A flat lock rod slides under the top of a steel cabinet. Two of these parts carry it and keep it upright.

- The rod is zinc-plated steel, 2 mm thick and 22 mm high, and stands on edge. It weighs 0.3 kg in all and moves 10 mm lengthwise at each turn of the key.
- The mounting face is flat, looks down and has a 4.3 mm hole. The rod's centre line is 23.5 mm ahead of the hole; the face begins 4.5 mm behind that line.
- The rod's lower edge is 12.8 mm below the mounting face.
- Side play of the rod: about 0.3 mm.
- The upward push on the locked rod goes into a flange above it, not into this part.
- Nothing may hang more than 16.5 mm below the mounting face, where files pass.
- No grease, no rattle. Fitted after painting. 40,000 a year.

With only 1.5 N to carry and no grease allowed, acetal suits: it slides on zinc plating and doesn't ring. At 40,000 a year it is injection moulded.

The clip is a cradle with a foot. The cradle's groove is 2.3 mm wide at its floor, 0.3 mm more than the rod, and 12.8 mm deep, which sets the rod's height. Under it lie 2.5 mm of material, so the clip hangs 15.3 mm down, within the 16.5 mm allowed. The foot is 2.5 mm thick and 16 mm wide. It runs back to a 4.3 mm hole for one blind rivet, 23.5 mm behind the groove.

Walls stay near 2.5 mm throughout. The groove opens upward and the outside narrows downward, each with 1 degree of draft. The mould therefore parts at the flat upper face: a ridge on its flat half forms the groove, and no slides are needed. A fillet eases the corner where cradle and foot meet.

CAD program (CadQuery, mm):

```python
"""Rod clip."""

from math import radians, tan
import cadquery as cq

DECK_T = 1
RIVET_HOLE = 4.3
HEIGHT = 1000
STIFFENER_H = 10.5
STIFFENER_Y = (58, 290)
DRAFT = 1
ROD_T = 2
ROD_H = 22
ROD_Y = 34.5
ROD_PLAY = 0.3
ROD_Z = HEIGHT - 2 * DECK_T - ROD_PLAY - ROD_H
CLIP_W = 16
CLIP_WALL = 2.5
CLIP_Z = HEIGHT - DECK_T - STIFFENER_H


def rod_groove(length):
    sag = CLIP_Z - ROD_Z
    low = (ROD_T + ROD_PLAY) / 2
    top = low + sag * tan(radians(DRAFT))
    return (
        cq.Workplane("YZ")
        .polyline([(-top, 0), (-low, -sag), (low, -sag), (top, 0)])
        .close()
        .extrude(length, both=True)
    )


reach, bottom = STIFFENER_Y[0] - ROD_Y, (ROD_T + ROD_PLAY) / 2 + CLIP_WALL
depth, lean = CLIP_Z - ROD_Z + CLIP_WALL, tan(radians(DRAFT))
half = bottom + depth * lean
root = (half - CLIP_WALL * lean, -CLIP_WALL)

# cradle and foot
side = (
    cq.Workplane("YZ")
    .polyline([
        (-half, 0), (-bottom, -depth), (bottom, -depth), root,
        (reach + CLIP_W, -CLIP_WALL), (reach + CLIP_W, 0),
    ])
    .close()
    .extrude(CLIP_W, both=True)
    .edges("|X")
    .edges(cq.selectors.NearestToPointSelector((0, *root)))
    .fillet(CLIP_WALL / 3)
    .edges("|X and <Z")
    .fillet(CLIP_WALL)
)

outline = cq.Sketch().rect(CLIP_W, 2 * (reach + CLIP_W)).vertices().fillet(CLIP_WALL)
envelope = (
    cq.Workplane("XY", origin=(0, -CLIP_W / 2, 0))
    .placeSketch(outline)
    .extrude(-2 * depth, taper=DRAFT)
)

clip = (
    side.intersect(envelope)
    .cut(rod_groove(CLIP_W))
    .copyWorkplane(cq.Workplane("XY"))
    .pushPoints([(0, reach)])
    .hole(RIVET_HOLE)
)

result = clip
```
